The pump's check valves each need a moving poppet. It works lying on its side in a round chamber of 30.0 mm bore and 40 mm length. At one end is the seat, an 18 mm hole with a 1 mm bevel at 45°. The other end is a flat face with an 18 mm outlet, bevelled to 20 mm.

A plastic spring, 24 mm outside and 18 mm bore, stands on that flat face and closes the valve. It should be 30 mm long with the valve shut and goes solid at 19 mm. Nothing else guides the spring.

Flow is 33 L/min, and the open valve should not choke the 18 mm hole much. Shut, it holds back 5 bar. It opens 40 times a minute, day and night, for a year. The liquid is acid, ammonia, peroxide or pure water at 10 to 100 °C, and must pick up no metal. Make 2,400 a year.

Lying on its side, the poppet gets no help from gravity in finding its seat, so it needs guiding along its length. Four wings, 29.6 mm across, run in the 30 mm bore and leave the space between them for flow. A 45° cone matches the seat's bevel and centres itself over the last of the travel.

At 5 bar the shut valve carries 0.5 x 314 = 157 N. On the bevel's 60 mm² of projected area that is 2.6 MPa.

The poppet is 34 mm long from its seating plane, so its legs meet the far face after 6 mm. The opening is then about π x 17 x 4.24 = 226 mm², close to the hole's 254.

Beyond 10 mm the wings are cut back to legs round a 24.6 mm bore. The spring stands inside them, centred, with its 30 mm of length. A 0.5 mm lead-in helps it enter.

The material is PTFE for the liquids. It cannot be injection moulded, so the poppet is turned and its wings are milled.

CAD program (FreeCAD, mm):

```python
"""Poppet. A 45 degree cone on four wings; their legs guide it, centre the spring and end the lift."""

import math

import FreeCAD as App
import Part
from FreeCAD import Vector

LEAD_IN = 0.5  # at the mouth of the legs' bore
SEAT_D, SEAT_BEVEL, LIFT = 18, 1, 6
CASE_D = 40
CASE_ROOM = 40
POPPET_D, POPPET_TIP, POPPET_HEAD, WING_D, WING_T, WING_ROOT, SPRING_SEAT, LEG_BORE = 22, 3, 4, 29.6, 4, 4.5, 10, 24.6


def turned(*points):
    """A body of revolution about z, from (diameter, z) corners."""
    corners = [Vector(d / 2, 0, z) for d, z in points]
    profile = Part.Face(Part.makePolygon(corners + corners[:1]))
    # the seam lies between the wings
    return profile.revolve(Vector(0, 0, 0), Vector(0, 0, 1), 360).rotated(Vector(0, 0, 0), Vector(0, 0, 1), 45)


def wings(height):
    """Two crossed bars, up from the tip."""
    along_x = Part.makeBox(CASE_D, WING_T, height, Vector(-CASE_D / 2, -WING_T / 2, -POPPET_TIP))
    along_y = Part.makeBox(WING_T, CASE_D, height, Vector(-WING_T / 2, -CASE_D / 2, -POPPET_TIP))
    return along_x.fuse(along_y).removeSplitter()


def fillet_roots(shape):
    """Fillet the upright edges at the wing roots, not those at the wing ends."""
    roots = [e for e in shape.Edges
             if e.BoundBox.ZLength > 1 and math.hypot(e.CenterOfMass.x, e.CenterOfMass.y) < WING_D / 2]
    return shape.makeFillet(WING_ROOT, roots)


seat, length = SEAT_D + 2 * SEAT_BEVEL, CASE_ROOM - LIFT

cross = fillet_roots(wings(POPPET_TIP + length))

head = Part.makeCylinder(POPPET_D / 2, POPPET_TIP + POPPET_HEAD, Vector(0, 0, -POPPET_TIP))
head = fillet_roots(head.fuse(wings(POPPET_TIP + POPPET_HEAD)).removeSplitter())

body = turned((0, -POPPET_TIP), (seat - 2 * POPPET_TIP, -POPPET_TIP), (WING_D, (WING_D - seat) / 2), (WING_D, length),
              (LEG_BORE + 2 * LEAD_IN, length), (LEG_BORE, length - LEAD_IN), (LEG_BORE, SPRING_SEAT), (0, SPRING_SEAT))
poppet = cross.fuse(head).removeSplitter().common(body).removeSplitter()

result = poppet
Part.show(result)
```
